This is the body-side half of a sprayer arm's folding joint. Datum: x = 0 is the joint's butt plane on the arm's axis, x outward, z up.

It fits a tube of 28 mm bore and 30 mm outside that ends at x = -23.5, with M3 countersunk screws at x = -43.5, top and bottom. The outer half butts at x = 0. Its 12 mm high tongue turns on an upright 4 m6 dowel, 20 mm long, at y = 11, and it folds 135° towards +y. Its 18 mm cable way lies at y = -3.5; a plug of 15.6 × 8.2 mm must pass.

A hand-turned sleeve comes on from outside. It has an M35 × 1.5 thread from x = -15 to -7.5, a 35.2 mm bore inboard of that for a 32 × 1.5 O-ring, and a 33.5 mm bore outboard. The locked joint carries 40 N m up or down. Spray and dust are constant. Make 1,200 a year.

Nearly every surface is round about one axis, so I turn it from 6061-T6 and then mill the hinge. The dowel is a light press fit in a 3.99 mm reamed hole, which this alloy bears well.

A 27.7 mm spigot, 27 mm long, leaves a glue line in the tube. Next comes a 35 mm collar, then a groove 32.8 mm in diameter, where the sleeve squeezes the O-ring by a fifth. The thread follows, and a 33.3 mm pilot centres the sleeve's bore.

Locked, 40 N m about the butt face's edge pulls 2,400 N through the thread, and the pin is spared. The fork is 12.1 mm wide for the tongue. Behind the pin a bevel at 22.5° to the arm's axis meets its twin at 135° and stops the fold.

The 18 mm way is offset to y = -3.5, which keeps it clear of the pin. Its mouth is rounded by 1 mm, because the wires bend over it when the arm folds. The fork's slot cuts this round away across its 12.1 mm on the pin's side, just where the wires bend, and milling leaves sharp edges where it opens into the way: at its floor, x = -6.6, and along both cheeks, out to the butt face. So I have these edges rounded by 0.5 to 1 mm, by hand after milling. This is a note on the drawing; the model shows them sharp.

The part in FreeCAD (millimetres):

```python
"""Root plug."""

import math
import FreeCAD as App
import Part
from FreeCAD import Vector

RAW_BORE_PLAY = 0.3
LEAD_IN = 0.4
ARM_D, ARM_WALL = 30, 1
FOLD = 135
PIN_Y = 11
PIN_HOLE = 3.99
KNUCKLE_R, KNUCKLE_BLEND, KNUCKLE_ROOM, TONGUE, TONGUE_PLAY = 4.2, 2.6, 6.6, 12, 0.1
SPIGOT_D, SPIGOT_L = ARM_D - 2 * ARM_WALL - RAW_BORE_PLAY, 27
MOUTH_D, MOUTH_Y, MOUTH_R = 18, -3.5, 1  # one straight cable way, which an XT60 passes, with a rounded mouth at the butt face
LOCK_D = 35
PILOT_D = 33.3
COLLAR_BACK, COLLAR_FRONT, THREAD_BACK, THREAD_FRONT = -23.5, -18, -15.6, -8
SEAL_BORE = 32.8
TUBE_SCREW = 20
CSK_D = 6.72


def polar(radius, angle):
    return radius * math.cos(math.radians(angle)), radius * math.sin(math.radians(angle))


def turned(profile):
    """A body of revolution from (station, diameter) pairs."""
    points = [Vector(s, d / 2, 0) for s, d in profile]
    face = Part.Face(Part.makePolygon(points + points[:1]))
    return face.revolve(Vector(0, 0, 0), Vector(1, 0, 0), 360)


def knuckle_blend(along, out):
    """Start, middle and end of the blend from a flat through the pin's axis to the knuckle."""
    pin = Vector(0, PIN_Y, 0)
    reach = math.sqrt((KNUCKLE_R + KNUCKLE_BLEND) ** 2 - KNUCKLE_BLEND ** 2)
    on_flat = pin + along * reach
    centre = on_flat + out * KNUCKLE_BLEND
    on_knuckle = pin + (centre - pin) * (KNUCKLE_R / (KNUCKLE_R + KNUCKLE_BLEND))
    inward = (on_flat - centre) + (on_knuckle - centre)
    middle = centre + inward * (KNUCKLE_BLEND / inward.Length)
    return on_flat, middle, on_knuckle


def hinge_outline():
    """The plug seen along its pin: the butt face, the knuckle, and the bevel on which the folded arm stops."""
    bevel = (180 - FOLD) / 2
    run, rise = polar(60, bevel)
    low = knuckle_blend(Vector(0, -1, 0), Vector(1, 0, 0))
    high = knuckle_blend(Vector(*polar(1, 180 - bevel), 0), Vector(*polar(1, 90 - bevel), 0))
    flats = Part.makePolygon([high[0], Vector(-run, PIN_Y + rise, 0), Vector(-run, -LOCK_D, 0), Vector(0, -LOCK_D, 0), low[0]])
    arcs = [
        Part.Arc(*low).toShape(),
        Part.Arc(low[2], Vector(KNUCKLE_R, PIN_Y, 0), high[2]).toShape(),
        Part.Arc(high[2], high[1], high[0]).toShape(),
    ]
    return Part.Face(Part.Wire(flats.Edges + arcs))


ROOT_END = COLLAR_BACK - SPIGOT_L
FRONT = KNUCKLE_R + 1  # clear of the knuckle, which the outline trims
ROOT_PROFILE = [(ROOT_END, SPIGOT_D - 1), (ROOT_END + 0.5, SPIGOT_D), (COLLAR_BACK, SPIGOT_D), (COLLAR_BACK, LOCK_D - 1), (COLLAR_BACK + 0.5, LOCK_D),
                (COLLAR_FRONT, LOCK_D), (COLLAR_FRONT, SEAL_BORE), (THREAD_BACK, SEAL_BORE), (THREAD_BACK, LOCK_D), (THREAD_FRONT - 0.85, LOCK_D), (THREAD_FRONT, PILOT_D), (FRONT, PILOT_D)]


def cable_way(end):
    """From the butt face, where its edge is rounded, to the spigot's end."""
    r = MOUTH_D / 2
    dx, dy = polar(MOUTH_R, -45)
    start, stop = Vector(-MOUTH_R, r, 0), Vector(0, r + MOUTH_R, 0)
    mouth = Part.Arc(start, Vector(-MOUTH_R + dx, r + MOUTH_R + dy, 0), stop).toShape()
    lines = Part.makePolygon([stop, Vector(KNUCKLE_R, r + MOUTH_R, 0), Vector(KNUCKLE_R, 0, 0), Vector(end, 0, 0),
                              Vector(end, r + LEAD_IN, 0), Vector(end + LEAD_IN, r, 0), start])
    face = Part.Face(Part.Wire([mouth] + lines.Edges))
    return face.revolve(Vector(0, 0, 0), Vector(1, 0, 0), 360)


plug = turned([*ROOT_PROFILE, (FRONT, 0), (ROOT_END, 0)])
outline = hinge_outline().translated(Vector(0, 0, -LOCK_D))
plug = plug.common(outline.extrude(Vector(0, 0, 2 * LOCK_D)))

# fork; drawing note: round its edges in the cable way by 0.5 to 1 mm, by hand after milling
slot = TONGUE + TONGUE_PLAY
plug = plug.cut(Part.makeBox(LOCK_D, LOCK_D, slot, Vector(-KNUCKLE_ROOM, 0, -slot / 2)))

plug = plug.cut(cable_way(ROOT_END).translated(Vector(0, MOUTH_Y, 0)))
plug = plug.cut(Part.makeCylinder(PIN_HOLE / 2, LOCK_D, Vector(0, PIN_Y, -LOCK_D / 2)))

for side in (1, -1):
    place = Vector(COLLAR_BACK - TUBE_SCREW, 0, side * ARM_D / 2)
    inward = Vector(0, 0, -side)
    plug = plug.cut(Part.makeCone(CSK_D / 2, 0, CSK_D / 2, place, inward))
    plug = plug.cut(Part.makeCylinder(1.5, 8, place, inward))

result = plug.removeSplitter()
Part.show(result)
```
